Cables climb through the floor of a robot track's channel and must be led, sheltered from chips, to the cable chain. There are eight, 7 to 26 mm thick and 112 wide side by side. Three 5 mm switch leads come along from the next length of duct and go down through the same opening. All distances run from the track's middle, where the chain's clamp begins. The floor's opening is 128 wide and 240 long, centred at 250. M6 threads lie on the duct's centreline at 550 and 1,100. A cable support under the floor shares two M6 screws at 405, 45 either side of that line. The next length of duct ends at 1,506. A lid is held by 4.2 mm tapping screws in both sides, at 222 and 1,322, 61.7 above the floor. Yearly need: 60.

The cables lie in one layer, so the duct can be low and wide: a U folded from 1.5 mm sheet, 150 wide outside and 73 high. Its 147 inside holds the 112 of cable with room for the switch leads.

It is 1,464 long, which leaves 2 mm to the next duct and 40 to the chain's clamp. The opening in its base repeats the floor's, 128 x 240 with corners of 8, and leaves 11 on each side to join the walls to the base. Holes for the M6 screws are 7 mm, as they pass through stacked sheets. The 3.2 mm holes in the walls are pilots for the lid's screws. Galvanised sheet needs no coating after it is cut and folded. The cut edges are broken by 0.3, because cables are drawn over them.

CAD program (build123d, mm):

```python
"""Riser duct. y runs from the track's end, so that the track's middle is at 3000; x from the duct's centreline, z up from the floor."""

import math
from build123d import *

LENGTH = 6000
TOP = 1160
BEAM_X, BEAM_Z, BEAM_W, BEAM_H = 390, 750, 150, 250
BEAM_OUT = BEAM_X + BEAM_W / 2
BEAM_TOP = BEAM_Z + BEAM_H
MID = LENGTH / 2
STATIONS, STATION_PITCH = 6, 1100
STATION_Y = [MID + (k - (STATIONS - 1) / 2) * STATION_PITCH for k in range(STATIONS)]
MEMBER = 100
MEMBER_Y = [STATION_Y[0] + k * STATION_PITCH / 2 for k in range(2 * STATIONS - 1)]
PAD_T = 20
JOINT_GAP = 2
RAIL_Z = BEAM_TOP + PAD_T
BLOCK_H = 60
CAR_T = 40
BLOCK_STEP = 6
CAR_Z = RAIL_Z + BLOCK_H - BLOCK_STEP
DECK = CAR_Z + CAR_T
STAND_H = 270
STAND_FOOT = 80
STAND_T = 8
CAM_T = 3
CAM_Z = 979
FLOOR_Z = BEAM_Z + MEMBER
FLOOR_T = 3
FLOOR_TOP = FLOOR_Z + FLOOR_T
CHAIN_H = 70
CHAIN_PITCH = 100
CHAIN_RUNS = (7, 7, 20)  # links on the floor, in the bend and on top
CHAIN_R = CHAIN_PITCH / 2 / math.sin(math.pi / 2 / CHAIN_RUNS[1])
CHAIN_LOW = FLOOR_TOP + CHAIN_H / 2 + 1
CHAIN_HIGH = CHAIN_LOW + 2 * CHAIN_R
BRACKET_T = 6
BRACKET_LEG = 90
BRACKET_TOP = CHAIN_HIGH - CHAIN_H / 2 - 1
GUIDE_H = 100
GUIDE_FOOT = 34
GUIDE_FLARE = 14
GUIDE_T = 2
DUCT_X, DUCT_W, DUCT_H, DUCT_Y, DUCT_L, LID_LIP, THIN = -45, 150, 73, 30, 1464, 20, 1.5
LID_PLAY, LID_Z, LID_SCREW_Z, LID_SCREW_PITCH = 0.25, DUCT_H + 0.7, -12, 1100  # the duct's edges bear in the lid's bends
DUCT_STARTS = (DUCT_Y, DUCT_Y + DUCT_L + JOINT_GAP)  # in two lengths
RISER_Y, RISER = 2750, (128, 240)  # the cables' way up
GROMMET_Y = 560
GROMMET_HOLE = 20
SHEET_HOLE = 7
COVER_T = 3
COVER_Z = 935
COVER_IN = 372
ANGLE_T = 5
ANGLE_REACH = 40
ANGLE_EDGE = 14
TRAY_W = 300
TRAY_H = 100
TRAY_Z = 165
TRESTLE_W = 250
TRESTLE_T = 4
TRESTLE_FOOT = (330, 50, 5)
LADDER_Y = 2625
LADDER_T = 3
LADDER_LEG = 50
LADDER_SCREWS = (60, 90)
LADDER_H = FLOOR_Z - TRAY_Z - THIN
TEE_LEG = 40
EDGE_BREAK = 0.3  # brushed onto the cut edges of what is too long to tumble
CUT = Mode.SUBTRACT
SIDES = (-1, 1)


def grid(dx, dy, at=(0, 0)):
    """The corners of a rectangle; a pair if one side is 0."""
    return sorted({(at[0] + i * dx / 2, at[1] + j * dy / 2) for i in SIDES for j in SIDES})


def row(count, pitch):
    return [(k - (count - 1) / 2) * pitch for k in range(count)]


DUCT_SCREWS = [(DUCT_X, MEMBER_Y[k]) for k in (0, 2, 3, 4)]
LADDER_FOOT, LADDER_HEAD = (grid(0, LADDER_SCREWS[1], (s * LADDER_SCREWS[0] / 2, 0)) for s in (1, -1))
LADDER_FOOT_SCREWS, LADDER_HEAD_SCREWS = ([(DUCT_X - v, LADDER_Y + u) for u, v in points] for points in (LADDER_FOOT, LADDER_HEAD))
LID_HOLES = [DUCT_L / 2 + y for y in row(2, LID_SCREW_PITCH)]
FOLDS = {
    "cover": ([(COVER_T / 2, 0), (COVER_T / 2, TOP - COVER_Z - COVER_T / 2), (COVER_IN - BEAM_OUT, TOP - COVER_Z - COVER_T / 2)], COVER_T),
    "angle": ([(ANGLE_T / 2, -32), (ANGLE_T / 2, -ANGLE_T / 2), (ANGLE_REACH + ANGLE_EDGE, -ANGLE_T / 2)], ANGLE_T),
    "guide": ([(GUIDE_FOOT, GUIDE_T / 2), (GUIDE_T / 2, GUIDE_T / 2), (GUIDE_T / 2, GUIDE_H), (GUIDE_FLARE + GUIDE_T / 2, GUIDE_H + GUIDE_FLARE)], GUIDE_T),
    "duct": ([(s * (DUCT_W - THIN) / 2, z) for s, z in ((-1, DUCT_H), (-1, THIN / 2), (1, THIN / 2), (1, DUCT_H))], THIN),
    "lid": ([(s * ((DUCT_W + THIN) / 2 + LID_PLAY), z) for s, z in ((-1, -LID_LIP), (-1, THIN / 2), (1, THIN / 2), (1, -LID_LIP))], THIN),
    "tray": ([(s * (TRAY_W - THIN) / 2, z) for s, z in ((-1, TRAY_H), (-1, THIN / 2), (1, THIN / 2), (1, TRAY_H))], THIN),
    "trestle": ([(s * TRESTLE_W / 2, z) for s in SIDES for z in (TRESTLE_FOOT[2], TRAY_Z - TRESTLE_T / 2)[::-s]], TRESTLE_T),
    "ladder": ([(LADDER_LEG, LADDER_T / 2), (0, LADDER_T / 2), (0, LADDER_H - LADDER_T / 2), (-LADDER_LEG, LADDER_H - LADDER_T / 2)], LADDER_T),
    "tee": ([(TEE_LEG, THIN / 2), (THIN / 2, THIN / 2), (THIN / 2, TEE_LEG)], THIN),
    "stand": ([(-STAND_FOOT, STAND_T / 2), (-STAND_T / 2, STAND_T / 2), (-STAND_T / 2, STAND_H)], STAND_T),
    "bracket": ([(-BRACKET_LEG, BRACKET_T / 2), (0, BRACKET_T / 2), (0, BRACKET_TOP - DECK - BRACKET_T / 2), (BRACKET_LEG, BRACKET_TOP - DECK - BRACKET_T / 2)], BRACKET_T),
    "cam": ([(-38, -CAM_T / 2), (0, -CAM_T / 2), (0, CAM_Z - CAR_Z + CAM_T / 2), (39, CAM_Z - CAR_Z + CAM_T / 2)], CAM_T),
}


def across(axis, at=0.0):
    """The plane square to an axis; its u and v are the other two axes in the order x, y, z."""
    return {"X": Plane.YZ.offset(at), "Y": Plane.XZ.offset(-at), "Z": Plane.XY.offset(at)}[axis]


def prism(sketch, axis, start, end, mode=Mode.ADD):
    """Extrudes a flat sketch along an axis."""
    way = Vector(*(a == axis for a in "XYZ")) * math.copysign(1, end - start)
    extrude(across(axis, start) * sketch, abs(end - start), dir=way, mode=mode)


def rounds(axis, d, start, end, at=((0, 0),), mode=Mode.ADD, bore=0):
    """Bosses, rings or holes along an axis."""
    with BuildSketch() as section:
        with Locations(*at):
            Circle(d / 2)
            if bore:
                Circle(bore / 2, mode=CUT)
    prism(section.sketch, axis, start, end, mode)


def holes(axis, d, start, end, at=((0, 0),)):
    rounds(axis, d, start, end, at, CUT)


def slab(axis, w, h, start, end, at=((0, 0),), r=0, corner=0, mode=Mode.ADD):
    """Rectangular pads or pockets along an axis, with round or chamfered corners."""
    with BuildSketch() as section:
        with Locations(*at):
            RectangleRounded(w, h, r) if r else Rectangle(w, h)
        if corner:
            chamfer(section.vertices(), corner)
    prism(section.sketch, axis, start, end, mode)


def outline(points):
    """A polygon; a point's third number rounds that corner."""
    with BuildSketch() as face:
        with BuildLine():
            Polyline(*(p[:2] for p in points), close=True)
        make_face()
        for p in points:
            if len(p) > 2:
                fillet(face.vertices().sort_by_distance((*p[:2], 0))[0], p[2])
    return face.sketch


def bend_radius(t):
    return t if t < 6 else 1.5 * t


def folded(name, start, end):
    """A section of FOLDS along y."""
    line, t = FOLDS[name]
    points = [Vector(p) for p in line]
    ways = [(b - a).normalized() for a, b in zip(points, points[1:])]
    sides = []
    for s in SIDES:
        side = []
        for k, p in enumerate(points):
            a, b = ways[max(k - 1, 0)], ways[min(k, len(ways) - 1)]
            q = p + Vector(-a.Y - b.Y, a.X + b.X) * (s * t / 2 / (1 + a.dot(b)))
            bend = a.cross(b).Z * s
            side.append((q.X, q.Y) if abs(bend) < 1e-6 else (q.X, q.Y, bend_radius(t) + t * (bend < 0)))
        sides += side[::s]
    prism(outline(sides), "Y", start, end)


def break_edges(part, size=EDGE_BREAK):
    """Chamfers the cut edges of a sheet, plate or tube, but not bends or the short edges across a wall."""
    normals = {}
    for face in part.faces():
        for edge in face.edges().filter_by(lambda e: e.length > 10):
            normals.setdefault(edge, []).append(face.normal_at(edge @ 0.5))
    chamfer([edge for edge, (a, b) in normals.items() if abs(a.dot(b)) < 0.5], size)


riser = True

start = DUCT_STARTS[riser]
with BuildPart() as duct:
    folded("duct", start, start + DUCT_L)
    if riser:
        slab("Z", *RISER, 0, THIN, [(0, RISER_Y)], r=8, mode=CUT)
    break_edges(duct.part)
    holes("Z", SHEET_HOLE, 0, THIN, [(x - DUCT_X, y) for x, y in DUCT_SCREWS + LADDER_HEAD_SCREWS if start < y < start + DUCT_L])
    holes("X", 3.2, -DUCT_W / 2, DUCT_W / 2, [(start + y, LID_Z + LID_SCREW_Z) for y in LID_HOLES])
    if not riser:
        holes("X", GROMMET_HOLE, 0, DUCT_W / 2, [(GROMMET_Y, DUCT_H / 2)])

result = duct.part
```
